This frame holds up the plastic deck of a trolley-carrying robot, and two laser scanners hang from it. Datum: the middle of the deck's opening, y running to the tail.

- A skirt of 400 × 502 moves up and down through the middle.
- The frame stands on eight posts with M6 threads: x = ±255 at y = −288 and 145, ±252 at 235, ±66 at 415.
- Deck screws, M6: x = ±242 at y = −205 and 115, ±100 at 425.
- Scanner necks, 76 across: x = ±195, y = 330. Each hangs on three M6 rods, at x = ±246, y = 273; ±162, 297; ±138, 381.
- The deck cover is 560 wide outside, with a wall of 4 and an outer edge radius of 12. Its tail is an arc of radius 350 with its tip at y = 485, between corners of radius 200. A tower ends at y = −300.
- The deck lies flat on top. Somebody may lean on it with 300 N.
- 150 a year.

The deck needs one flat support with many threads in exact places, so the frame is a single laser-cut plate of 6061, then drilled, tapped and anodised. Aluminium keeps it light and doesn't rust under spills.

At 8 mm the plate gives the M6 rods and deck screws a thread of more than one diameter, and the post screws can be countersunk flush under the deck.

The outline is set in 13 mm from the deck's, which clears the inside of its rounded edge by 1 mm. The opening is 408 × 510 mm, 4 mm clear of the skirt. The scanner holes are 79 mm. Two windows of 100 × 90 mm open the tail part.

The front strip is the weak place: 44 mm wide over 510 mm between posts. With 300 N in its middle and no help from the corners it sees 38 N m, or 82 MPa, and sags by up to 6.5 mm. That will do for a leaning hand, but not for a foot.

CAD program (CadQuery, mm):

```python
"""Deck frame. Its underside is z = 0, and y counts from the robot's nose: the middle of the opening lies at y = 615."""

import math
import cadquery as cq

NOSE_R = 350
NOSE_ANGLE = 30  # half of the nose arc
CORNER_R = 200
SIDE_DRAFT = 3
TOWER_DEPTH = 315
LENGTH = 1100
WALL = 4
SEAM = 1
SIDE_ANGLE = 90 - SIDE_DRAFT
CORNER_X = (NOSE_R - CORNER_R) * math.sin(math.radians(NOSE_ANGLE))
CORNER_Y = NOSE_R - (NOSE_R - CORNER_R) * math.cos(math.radians(NOSE_ANGLE))
HALF = CORNER_X + CORNER_R / math.cos(math.radians(SIDE_DRAFT)) + (TOWER_DEPTH - CORNER_Y) * math.tan(math.radians(SIDE_DRAFT))
CORNER_VIEW = 60  # each corner's arc is drawn through its point at this bearing
CLEAR = {3: 3.4, 4: 4.5, 5: 5.5, 6: 6.6, 8: 9, 12: 13.5}
BLOCK_HOLE_IN = 21
SIDE_POST_Y = (327, 760)
TAIL_POST_Y = 850
DECK_POSTS = [(-66, 1030), (66, 1030)]
FRAME_T, FRAME_INSET = 8, 13  # the deck lies on this frame all round
FRAME_WINDOW, FRAME_WINDOW_AT = (100, 90), (62, 950)
DECK_SCREWS_AT = [(242, 410), (242, 730), (100, 1040)]
SKIRT = (400, 502)
SKIRT_Y = 615
SKIRT_GAP = 4
SCANNER_Y = 68
TAIL_SCANNER_AT = (195, 945)
TAIL_SCANNER_TURN = 135
NECK_HOLE = 79
ADJUSTERS = [(-76, 72), (76, 72), (0, 115)]
SIDES = (-1, 1)


def sin(degrees):
    return math.sin(math.radians(degrees))


def cos(degrees):
    return math.cos(math.radians(degrees))


def tan(degrees):
    return math.tan(math.radians(degrees))


def both_sides(points):
    return [(side * x, y) for x, y in points for side in SIDES]


def side_x(y, inset=0):
    """Half the tower's width on its flat sides."""
    return HALF - inset / cos(SIDE_DRAFT) - (TOWER_DEPTH - y) * tan(SIDE_DRAFT)


def on_corner(angle, inset=0):
    return CORNER_X + (CORNER_R - inset) * sin(angle), CORNER_Y - (CORNER_R - inset) * cos(angle)


def tail_plan(inset, front):
    """The base's outline from y = front to the tail, set in from the skin."""
    half = side_x(TOWER_DEPTH, inset)
    right = [(x, LENGTH - y) for x, y in (on_corner(angle, inset) for angle in (NOSE_ANGLE, CORNER_VIEW, SIDE_ANGLE))]
    left = [(-x, y) for x, y in right]
    return (
        cq.Workplane("XY")
        .moveTo(-half, front)
        .lineTo(half, front)
        .lineTo(half, LENGTH - TOWER_DEPTH)
        .lineTo(*right[2])
        .threePointArc(right[1], right[0])
        .threePointArc((0, LENGTH - inset), left[0])
        .threePointArc(left[1], left[2])
        .lineTo(-half, LENGTH - TOWER_DEPTH)
        .close()
    )


DECK_SCREWS = both_sides(DECK_SCREWS_AT)
TAIL_SCANNERS = both_sides([TAIL_SCANNER_AT])
TO_TAIL_SCANNER = [
    cq.Location((x, y, 0), (0, 0, 1), side * TAIL_SCANNER_TURN) * cq.Location((0, -SCANNER_Y, 0))
    for side, (x, y) in zip(SIDES, TAIL_SCANNERS)
]
TAIL_ADJUSTERS = [(place * cq.Location((x, y, 0))).toTuple()[0][:2] for place in TO_TAIL_SCANNER for x, y in ADJUSTERS]

POST_SCREWS = both_sides([(HALF - WALL - BLOCK_HOLE_IN, y) for y in SIDE_POST_Y])
POST_SCREWS += both_sides([(side_x(LENGTH - TAIL_POST_Y, WALL + BLOCK_HOLE_IN), TAIL_POST_Y)])


def sink_d(size):
    """ISO 10642 head."""
    return 2.24 * size


def windows(points, width, length):
    """Rounded openings through the frame."""
    return cq.Workplane("XY").pushPoints(points).rect(width, length).extrude(FRAME_T).edges("|Z").fillet(11)


frame = (
    tail_plan(FRAME_INSET, TOWER_DEPTH + SEAM)
    .extrude(FRAME_T)
    .cut(windows([(0, SKIRT_Y)], *[span + 2 * SKIRT_GAP for span in SKIRT]))
    .cut(windows(both_sides([FRAME_WINDOW_AT]), *FRAME_WINDOW))
)

frame = (
    frame.faces(">Z")
    .workplane(origin=(0, 0, 0))
    .pushPoints(TAIL_SCANNERS)
    .hole(NECK_HOLE)
    .pushPoints(DECK_SCREWS + TAIL_ADJUSTERS)
    .hole(6)
    .pushPoints(POST_SCREWS + DECK_POSTS)
    .cskHole(CLEAR[6], sink_d(6), 90)
)

result = frame
```
